Output member of a micro servo: it takes the last gear's drive, turns the horn and the angle sensor, and stops the travel. Heights in millimetres from the washer it rests on.

- Drive: nylon pinion 3.925 away, 7 teeth, module 0.25, 20°, shift +0.5, tip Ø2.44, heights −0.5 to 3.2. Reduction 24:7.
- Sensor shaft: steel, Ø0.8, top at 3.15, with a flat 0.25 from the axis above 1.65. It must turn with this part.
- Bearing: Ø3.05 bore in the cover, heights 3.35 to 5.05.
- Stop groove in the cover: radii 2.05 to 3.2, 235° long, heights 3.35 to 4.45, centred opposite the pinion. Travel between stops ±95°.
- Horn: 16 serrations, Ø2.88 over Ø2.58, heights 5.3 to 8.15, held by an M1.4 × 4 screw seated at 9.0.
- Stall 25 mN·m, greased.
- 300,000 a year.

One acetal moulding does all five jobs, so no joint lies between teeth and horn, and acetal runs well on the nylon pinion.

The wheel has 24 teeth and is 3.2 wide to match the pinion. Above it a 3.0 neck runs in the cover, then 16 serrations, 2.9 over 2.6, hold the horn 0.02 tight.

The groove is 235° long and travel is 190°, so the stop lug spans 45°. It fills three tooth gaps on the side that never meets the pinion, which roots it in the wheel. At stall it takes 25 / 2.6 = 9.6 N on a face 0.85 square, about 13 MPa.

The shaft's blind bore is 0.02 tight. It is round at the mouth, then a ramp leads to the flat, and the shaft stops on the floor at 3.15. The ramp is a cone and cannot turn the shaft, which the round part already grips, so the two flats must be lined up before pressing: the shaft's flat faces away from the stop lug. The horn screw's 1.1 pilot comes down to 4.4, leaving 1.25 solid between the two bores.

The part in FreeCAD (millimetres):

```python
"""Output gear, built with its origin on the washer.

The constants for places along Z, such as CROWN and POT_SHAFT_TOP, count from the underside of the servo's case, 12.85 lower.
"""

import math
import FreeCAD as App
import Part
from FreeCAD import Vector

CROWN = 17.9
PRESS = 0.02
END_PLAY = 0.15  # each gear stack is drawn on its pad and can rise this far
PASSING = 2 * END_PLAY  # between wheels that pass over each other, so that half is left when one has risen
CLEAR, GAP, LEAD_IN = 0.1, 0.05, 0.1  # room between fixed pieces, overlap of features, and chamfer at a mouth
RECESS_TOP = 17.3
DECK = 8.25
CENTRES = 3.925
MODULE, PINION, WHEEL, SHIFT, PINION_TIP, WHEEL_TIP = 0.25, 7, 24, 0.5, 2.44, 6.4  # stage 4
PRESSURE_ANGLE, SPARE_CENTRES = 20, 0.02  # the centres stand this far outside a tight mesh, which gives the backlash
TIP_CLEARANCE = 0.04
ROOT_ROUND = 0.5
FACE_1, FACE_2, FACE_3, FACE_OUT = 0.8, 0.7, 1.7, 3.2  # widths of the wheels
WASHER_THICK = 0.2
GEAR_1_Z = DECK + PASSING
GEAR_2_Z = GEAR_1_Z + FACE_1 + PASSING
GEAR_3_Z = GEAR_2_Z + FACE_2 + PASSING
WASHER_Z = GEAR_3_Z + FACE_3 + PASSING
OUTPUT_Z = WASHER_Z + WASHER_THICK
GATES, GATE_CIRCLE, GATE_RECESS, GATE_DEPTH = 3, 1.9, 1.0, 0.3  # recesses under each wheel sink the stubs of its gates
NECK = 3.0
LUG_INNER = 2.2
LUG_OUTER = 3.05
LUG_ANGLE = 3 * 360 / WHEEL  # it fills three tooth gaps that never come into mesh
SPLINE_TIP, SPLINE_ROOT, SPLINE_TEETH, SPLINE_TOP = 2.9, 2.6, 16, 21.0
HORN_Z = CROWN + 0.25
HORN_HEIGHT = 3.7
HORN_SEAT = HORN_Z + HORN_HEIGHT
HORN_SCREW = (1.4, 0.3, 4, 3.2, 1.2)
HORN_PILOT = 1.1
TIP_ROOM = 0.6  # beyond the tip of each screw
POT_SHAFT, POT_FLAT = 0.8, 0.25  # hardened steel, as it is the output's inner bearing; the flat is measured from the axis
POT_FLAT_Z, POT_SHAFT_TOP = 14.5, 16.0  # the flat begins deep in the output gear, past the greatest bending
UPWARD = Vector(0, 0, 1)


def polar(radius, degrees, z=0):
    return Vector(radius * math.cos(math.radians(degrees)), radius * math.sin(math.radians(degrees)), z)


def sector(inner, outer, angle):
    """Part of a ring about the output axis, centred on the side away from the pinion."""
    start, end = 180 - angle / 2, 180 + angle / 2
    edges = [
        Part.Arc(polar(outer, start), polar(outer, 180), polar(outer, end)).toShape(),
        Part.LineSegment(polar(outer, end), polar(inner, end)).toShape(),
        Part.Arc(polar(inner, end), polar(inner, 180), polar(inner, start)).toShape(),
        Part.LineSegment(polar(inner, start), polar(outer, start)).toShape(),
    ]
    return Part.Face(Part.Wire(edges))


def involute(angle):
    return math.tan(angle) - angle


def gear_outline(module, teeth, shift, tip, root, first_tooth):
    """Involute spur teeth with fully rounded roots, between two radii; first_tooth is the angle of a tooth's middle, in pitches from X."""
    pressure = math.radians(PRESSURE_ANGLE)
    base = module * teeth / 2 * math.cos(pressure)
    foot = max(base, root + ROOT_ROUND * module)

    def half_tooth(radius):
        at_pitch = (math.pi / 2 + 2 * shift * math.tan(pressure)) / teeth
        return math.degrees(at_pitch + involute(pressure) - involute(math.acos(base / radius)))

    step, flank = 360 / teeth, [foot + share * (tip - foot) for share in (0, 0.1, 0.3, 0.6, 1)]
    edges = []
    for tooth in range(teeth):
        middle = (tooth + first_tooth) * step
        sides = []
        for side in (-1, 1):
            curve = Part.BSplineCurve()
            curve.interpolate([polar(radius, middle + side * half_tooth(radius)) for radius in flank])
            sides.append(curve.toShape())
        land = Part.LineSegment(polar(tip, middle - half_tooth(tip)), polar(tip, middle + half_tooth(tip))).toShape()
        gap = Part.Arc(polar(foot, middle + half_tooth(foot)), polar(root, middle + step / 2), polar(foot, middle + step - half_tooth(foot))).toShape()
        edges += [sides[0], land, sides[1], gap]
    return Part.Face(Part.Wire(edges))


def wheel_outline():
    """The wheel takes the shift that is left by the pinion at these centres."""
    pressure, teeth = math.radians(PRESSURE_ANGLE), PINION + WHEEL
    working = math.acos(MODULE * teeth / 2 * math.cos(pressure) / (CENTRES - SPARE_CENTRES))
    shift = (involute(working) - involute(pressure)) * teeth / 2 / math.tan(pressure) - SHIFT
    root = CENTRES - PINION_TIP / 2 - TIP_CLEARANCE
    return gear_outline(MODULE, WHEEL, shift, WHEEL_TIP / 2, root, 0.5)


def gate_spots(face):
    """The floors of the gate recesses under a wheel of this width."""
    return [polar(GATE_CIRCLE, 360 * count / GATES, min(GATE_DEPTH, face / 3)) for count in range(GATES)]


def wheel(face):
    disc = wheel_outline().extrude(UPWARD * face)
    for spot in gate_spots(face):
        disc = disc.cut(Part.makeCone(GATE_RECESS / 2 + GAP, GATE_RECESS / 2, GATE_DEPTH, spot - UPWARD * GATE_DEPTH))
    return disc


def spline_outline(z):
    step = 360 / SPLINE_TEETH
    corners = ((SPLINE_ROOT, -0.4), (SPLINE_TIP, -0.12), (SPLINE_TIP, 0.12), (SPLINE_ROOT, 0.4))
    points = [polar(across / 2, (tooth + along) * step, z) for tooth in range(SPLINE_TEETH) for across, along in corners]
    return Part.Face(Part.makePolygon(points + points[:1]))


def bore(x, y, diameter, start, end):
    """A bore along Z whose mouth at start has a lead-in; it is subtracted from a piece."""
    way = math.copysign(1, end - start)
    lead = min(LEAD_IN, diameter / 12)
    corners = [(0, start), (diameter / 2 + lead, start), (diameter / 2, start + way * lead), (diameter / 2, end), (0, end), (0, start)]
    profile = Part.Face(Part.makePolygon([Vector(x + out, y, z) for out, z in corners]))
    return profile.revolve(Vector(x, y, 0), UPWARD, 360)


top, shoulder, flat_from = SPLINE_TOP - OUTPUT_Z, CROWN - OUTPUT_Z, POT_FLAT_Z - OUTPUT_Z + CLEAR
neck = Part.makeCylinder(NECK / 2, shoulder - FACE_OUT, Vector(0, 0, FACE_OUT))
spline = spline_outline(shoulder).extrude(UPWARD * (top - shoulder))
corner = [
    Vector(SPLINE_ROOT / 2 - LEAD_IN, 0, top),
    Vector(NECK / 2, 0, top - 3 * LEAD_IN),
    Vector(NECK / 2, 0, top),
]
spline = spline.cut(Part.Face(Part.makePolygon(corner + corner[:1])).revolve(Vector(0, 0, 0), UPWARD, 360))
lug = sector(LUG_INNER, LUG_OUTER, LUG_ANGLE).extrude(UPWARD * (RECESS_TOP - END_PLAY - CLEAR - OUTPUT_Z))
gear = wheel(FACE_OUT).fuse(neck).fuse(spline).fuse(lug).removeSplitter()

# The blind bore is round at its mouth, then a ramp leads to the flat; its floor is the stop for the shaft's end
shaft_end = POT_SHAFT_TOP - OUTPUT_Z
beyond_flat = Part.makeBox(POT_SHAFT, POT_SHAFT, shaft_end - flat_from, Vector(POT_FLAT - PRESS / 2, -POT_SHAFT / 2, flat_from))
gear = gear.cut(bore(0, 0, POT_SHAFT - PRESS, 0, shaft_end).cut(beyond_flat))
ramp = Part.makeCone((POT_SHAFT - PRESS) / 2 - GAP, POT_FLAT - LEAD_IN, 3.5 * LEAD_IN, Vector(0, 0, flat_from))
ramp.rotate(Vector(0, 0, 0), UPWARD, 180)  # keeps the cone's seam off the ramp
gear = gear.cut(ramp)
gear = gear.cut(bore(0, 0, HORN_PILOT, top, HORN_SEAT - HORN_SCREW[2] - TIP_ROOM - OUTPUT_Z))

result = gear
Part.show(result)
```
